Four solenoid valves of a CO2 dryer stand in a row on a bridge between two steel frame rails, whose inner edges are 356 mm apart and whose M4 threads lie 190.5 mm either side of the middle, in pairs 22 mm apart. From the middle and the rails' top, the valves are centred 112, 59 and 17 mm to the left and 60 mm to the right, each on a 32 x 36 mm base with two M4 threads 22 mm apart along the row; tubes pass below up to 27 mm high and another above from 43 mm, and tube nuts hang down 25 mm behind and 29 mm in front of the centre line. Valves and fittings weigh 2 kg, a fitter may push up with 150 N, the valves get cold and wet, an earth wire must be connected, and 40 are built a year.

Tubes run both under and over this bridge, so its height is nearly settled: the deck must lie between 27 and 43 mm above the frame. A hat section puts it from 36 to 40 mm, 9 mm clear of the tubes below and 3 mm clear of the one above.

The strip is 40 mm wide. That carries the 36 mm valve bases and stays 5 mm from the nearest tube nut.

The fitter's push decides the thickness. Taken as a simple beam over 348 mm, with a screw hole in the section, 4 mm sheet sees 150 x 348 / 4 / 94.7 mm³ = 138 MPa. In 3 mm it would be 245 MPa, above the 205 MPa or so at which 304 yields.

Each foot has two 5.5 mm holes for M4 screws, to take up the scatter of a welded frame. A tapped hole at the left takes the earth screw. Stainless sheet stands the dew without paint, so that joint also stays bare metal. Laser and press brake suit 40 a year.

CAD program (FreeCAD, mm):

```python
"""Valve rail: z = 0 on the deck's upper face, 40 above the frame rails' top."""

import FreeCAD as App
import Part
from FreeCAD import Vector

UP = Vector(0, 0, 1)
DOWN = Vector(0, 0, -1)
SIDES = (-1, 1)

CLEAR = {3: 3.4, 4: 4.5, 6: 6.6}
WIDE = {4: 5.5, 4.8: 6.6}  # holes that take up the scatter of the welded frame
FRAME_X = 203
FRAME_TOP = 812
POST = 25
POST_X = FRAME_X - POST / 2
CHAMBER_X = -38
OUTLET_X = 21
VALVE_RAIL_Y, VALVE_RAIL_Z, VALVE_RAIL_W, VALVE_RAIL_T, VALVE_RAIL_LEG = 250, 852, 40, 4, 174
VALVE_RAIL_SCREW_Y = [VALVE_RAIL_Y + y * 11 for y in SIDES]
SOLENOID_X = (-112, 60, CHAMBER_X - OUTLET_X, CHAMBER_X + OUTLET_X)  # cool, fill, bleed, purge
SOLENOID_SCREW_X = 11
VALVE_EARTH_X = -145


def holes(d, depth, places, along=UP):
    return [Part.makeCylinder(d / 2, depth, Vector(*start), along) for start in places]


def rounded(shape, corners, radius):
    """Round the bends at these (x, z) corners and at their mirror images."""
    centres = [Vector(s * x, 0, z) for x, z in corners for s in SIDES]
    edges = [e for e in shape.Edges if any(e.CenterOfMass.distanceToPoint(c) < 0.01 for c in centres)]
    return shape.makeFillet(radius, edges)


half, foot = VALVE_RAIL_T / 2, FRAME_TOP - VALVE_RAIL_Z
end = -FRAME_X + 1
outer_x, inner_x = -VALVE_RAIL_LEG - half, -VALVE_RAIL_LEG + half

# The left half of the strip's upper and lower faces, as (x, z)
upper = [(end, foot + VALVE_RAIL_T), (outer_x, foot + VALVE_RAIL_T), (outer_x, 0)]
lower = [(end, foot), (inner_x, foot), (inner_x, -VALVE_RAIL_T)]
outline = upper + [(-x, z) for x, z in reversed(upper)] + [(-x, z) for x, z in lower] + lower[::-1]
points = [Vector(x, -VALVE_RAIL_W / 2, z) for x, z in outline]
part = Part.Face(Part.makePolygon(points + points[:1])).extrude(Vector(0, VALVE_RAIL_W, 0))

# Bends with an inside radius of one thickness
part = rounded(part, [upper[1], lower[2]], VALVE_RAIL_T)
part = rounded(part, [lower[1], upper[2]], 2 * VALVE_RAIL_T)

part = part.cut(
    holes(CLEAR[4], VALVE_RAIL_T, [(x + s * SOLENOID_SCREW_X, 0, 0) for x in SOLENOID_X for s in SIDES], DOWN)
    + holes(WIDE[4], VALVE_RAIL_T, [(x * POST_X, y - VALVE_RAIL_Y, foot) for x in SIDES for y in VALVE_RAIL_SCREW_Y])
    + holes(4, VALVE_RAIL_T, [(VALVE_EARTH_X, 0, 0)], DOWN)
)

result = part
Part.show(result)
```
